Four stubs plug the tool hitch of a street washer into its frame, which makes 120 a year. Each is welded to the back face of a hitch cross tube, 38.1 mm square, which is the datum. It reaches into a frame rail with a square bore of 39.85 mm.

The rail's mouth is 136 behind the datum. An M12 screw presses on the stub from the side at 165, and a 20 mm cross pin holds it at 213. Beyond that, a rivet nut blocks the rail's bore from 261 on. With a 100 kg tool raised to its furthest reach, a stub sees up to 1.7 kN push or pull and 350 N downward. The hitch is taken off now and then, and the joint is wetted with dirty water.

What plugs into a square bore and must not turn is best a square tube. I saw it from 38.1 mm S355 with a 3 mm wall, the size of the cross tube, so the faces line up for welding. It enters the 39.85 bore with 1.75 of play, enough for four stubs to go in together; the side screw then takes the play out.

The length is 243. That puts 107 mm inside the rail, with 30 mm of tube beyond the pin's centre, and stays 18 short of the rivet nut.

Stresses are low. The pin bears with 1,700 N / (2 × 20 × 3 mm²) = 14 MPa. Over the free 136 mm, 350 N bends the tube with 48 N m, or about 11 MPa.

The only hole is the pin's, 20.5 through both walls. It is drilled after welding, through the rail of the frame that the hitch belongs to, so all four pins line up.

The part in build123d (millimetres):

```python
"""Hitch stub, along x about its middle. Its end at x = -121.5 is welded to the datum face; the Y values are places along the machine, rising from front to back."""

import math
from build123d import *

BACK = (0, 1, 0)
TUBE_WALL = 3


def sawn(size, wall, length, mitres=(0, 0), holes=()):
    """Square tube along x about the origin. Mitres lean in y. A hole is (x, the side it is drilled from, diameter, through both walls)."""
    with BuildPart() as tube:
        with BuildSketch(Plane.YZ):
            RectangleRounded(size, size, 2 * wall)
            RectangleRounded(size - 2 * wall, size - 2 * wall, wall, mode=Mode.SUBTRACT)
        extrude(amount=length / 2 + size, both=True)
        for way, mitre in zip((-1, 1), mitres):
            split(bisect_by=Plane((way * length / 2, 0, 0), z_dir=(way, -way * math.tan(math.radians(mitre)), 0)), keep=Keep.BOTTOM)
        for x, side, d, through in holes:
            with Locations(Plane((x, 0, 0), z_dir=side)):
                Cylinder(d / 2, 2 * size, align=(Align.CENTER, Align.CENTER, Align.CENTER if through else Align.MIN), mode=Mode.SUBTRACT)
    return tube.part


STUB = 38.1
RECEIVER_HOLE = 20.5
STUB_PIN_Y = -955
HITCH_Y = -1187
STUB_END_Y = -925
HITCH_BACK = HITCH_Y + STUB / 2

length = STUB_END_Y - HITCH_BACK

result = sawn(STUB, TUBE_WALL, length, holes=[(STUB_PIN_Y - STUB_END_Y + length / 2, BACK, RECEIVER_HOLE, True)])
```
